A heater cable's sheath has to be fixed to the panel's housing once the fitter has slid it to its setting. We need the clip that does it; three to a panel, 450,000 a year.

Take the sheath's axis as datum. The sheath is 5 mm thick, with a plain plastic cover. It lies in a toothed V on one side of an ABS bar. The bar's far side is flat, 5 mm from the axis and 14.2 mm wide, and the bar narrows towards the sheath. Cheeks on either side leave 11.5 mm along the sheath.

The clip must press the sheath into the teeth with 60 to 80 N, so that it holds against a pull of 80 N. It goes on by hand from the sheath's side, without tools or screws, and has to keep its force for years at up to 70 °C.

A plastic clip would slowly lose its force at 70 °C, so this is a spring of steel strip, C45, 0.4 mm thick. It is blanked and bent soft, then hardened to 46 HRC. A zinc flake coat keeps rust off without electroplating, which could make steel this hard brittle.

The strip is 10.5 mm wide and passes between the cheeks. It goes round the sheath and up both sides of the bar, and two square hooks catch on the bar's flat side. Both are at one level, so the pull is shared and the clip doesn't tip.

The back is bent inwards to a flat that sits 0.5 mm inside the sheath's surface. Snapping the hooks home therefore bends the back and presses the sheath into the teeth; the force and the 80 N hold need a pull test.

Beyond the hooks the ends flare outwards and guide the clip over the bar. The longer one is a rounded tongue. All bends have an inside radius of 0.6 mm, one and a half times the thickness.

The part in CadQuery (millimetres):

```python
"""Sheath clip."""

import cadquery as cq

SHEATH_D = 5
BAR_TOP = 5
CLIP_T, CLIP_W, CLIP_R, TONGUE, CLIP_PRESS = 0.4, 10.5, 0.6, 3, 0.5
HOOK, CLIP_BACK = BAR_TOP + CLIP_T / 2, CLIP_PRESS - (SHEATH_D + CLIP_T) / 2  # two square hooks at one level; the back presses into the sheath
CLIP_HALF = [(5.2, HOOK), (8, HOOK), (8, -5.6), (2.2, CLIP_BACK)]
CLIP_LINE = [(8.6, 12.3), *CLIP_HALF, *[(-u, v) for u, v in CLIP_HALF[::-1]], (-7.6, 9.2)]


def strip(line, t, r, width):
    """Sheet of thickness t, bent along a line in XZ with the inside radius r."""
    points = [cq.Vector(u, 0, v) for u, v in line]
    path = cq.Wire.makePolygon(points).fillet(r + t / 2)
    start = cq.Plane(origin=points[0], xDir=(0, 1, 0), normal=points[1] - points[0])
    return cq.Workplane(start).rect(width, t).sweep(path)


tip, kink = (cq.Vector(u, 0, v) for u, v in CLIP_LINE[:2])
tongue_plane = cq.Plane(origin=tip, xDir=kink - tip, normal=(kink - tip).cross(cq.Vector(0, 1, 0)))
tongue_cut = (  # rounds the tongue
    cq.Workplane(tongue_plane)
    .moveTo(TONGUE, -CLIP_W / 2)
    .threePointArc((0, 0), (TONGUE, CLIP_W / 2))
    .lineTo(TONGUE, CLIP_W)
    .lineTo(-1, CLIP_W)
    .lineTo(-1, -CLIP_W)
    .lineTo(TONGUE, -CLIP_W)
    .close()
    .extrude(CLIP_T, both=True)
)

result = strip(CLIP_LINE, CLIP_T, CLIP_R, CLIP_W).cut(tongue_cut)
```
